Under an aircraft's battery bay we need a door that opens in the field without tools. Take the pack's middle as datum, x aft.

The pack is a stiff block, 202 × 76 mm and 2.3 kg, that drops out downwards. Its pull strap, 20 mm long in x and 52 mm across, hangs 3.4 mm below it in the middle. M3 threaded inserts face down at x = ±105, y = ±38. A fixed stud with a 4 mm shank stands at x = -105, y = 0, and holds a folded airbag; it must stay in place. The bag lies 3.5 mm below the pack, within 35 mm of the middle.

The hardest landing is 28 g, with the pack pressing down on the door. Yearly need: 150.

At 28 g the pack presses with 2.3 × 275 = 630 N. Being stiff, it bears near its corners, a few millimetres from the four inserts, so each takes about 160 N and a thin plate is enough: 1.5 mm 6061-T6, laser-cut, inside the 3.5 mm above the bag.

Keyholes at the rear hook over two shouldered studs as the door slides 7 mm forward. Two knurled screws through plain 3.2 mm holes then lock the front, so no tool is needed. A slot open at the front edge passes the bag's stud.

The middle window, 52 × 58 mm, leaves the strap free. With four smaller ones it saves about 32 g. Solid strips of some 20 mm remain at both ends, where the pack bears.

The part in build123d (millimetres):

```python
"""Battery door. Hooks onto two studs by its keyholes and is shut by two knurled screws; the pack's strap lies in its middle window.

x runs aft, with the pack's middle at x = 462, y = 0; z runs up from the door's underside.
"""

from build123d import *

CUT = Mode.SUBTRACT
SIDES = LEFT, RIGHT = -1, 1
CLEAR = {2: 2.2, 2.2: 2.4, 2.5: 2.7, 2.9: 3.2, 3: 3.2, 4: 4.3, 5: 5.4}  # clearance holes
BATTERY_X, BATTERY_SIZE, BATTERY_PLAY = 462, (202, 76, 68), 0.5  # 42 cells 18650, upright
BULKHEAD_T = 7
BULKHEAD_SCREWS = 38
BULKHEAD_X = BATTERY_SIZE[0] / 2 + BATTERY_PLAY  # from the battery's middle
DOOR_T, DOOR_HALF, DOOR_SLIDE, STUD_D, STUD_HEAD = 1.5, 44, 7, 4, 6
BULKHEAD_FEET = [(BATTERY_X + end * (BULKHEAD_X + BULKHEAD_T / 2), side * BULKHEAD_SCREWS) for end in (-1, 1) for side in SIDES]
BAG_STUD = (BULKHEAD_FEET[0][0], 0)

with BuildPart() as door:
    with BuildSketch():
        with Locations((BATTERY_X + 2, 0)):
            RectangleRounded(2 * (BULKHEAD_X + BULKHEAD_T + 2), 2 * DOOR_HALF, 3)
        with Locations((BATTERY_X, 0)):
            RectangleRounded(52, 58, 6, mode=CUT)
            with GridLocations(124, 34, 2, 2):
                RectangleRounded(52, 24, 6, mode=CUT)
        with Locations(BULKHEAD_FEET[:2]):
            Circle(CLEAR[3] / 2, mode=CUT)
        with Locations([(x - DOOR_SLIDE / 2, y) for x, y in (*BULKHEAD_FEET[2:], BAG_STUD)]):
            SlotCenterToCenter(DOOR_SLIDE, CLEAR[STUD_D], mode=CUT)
        with Locations([(x - DOOR_SLIDE, y) for x, y in BULKHEAD_FEET[2:]]):
            Circle(STUD_HEAD / 2 + 0.3, mode=CUT)
    extrude(amount=DOOR_T)

result = door.part
```
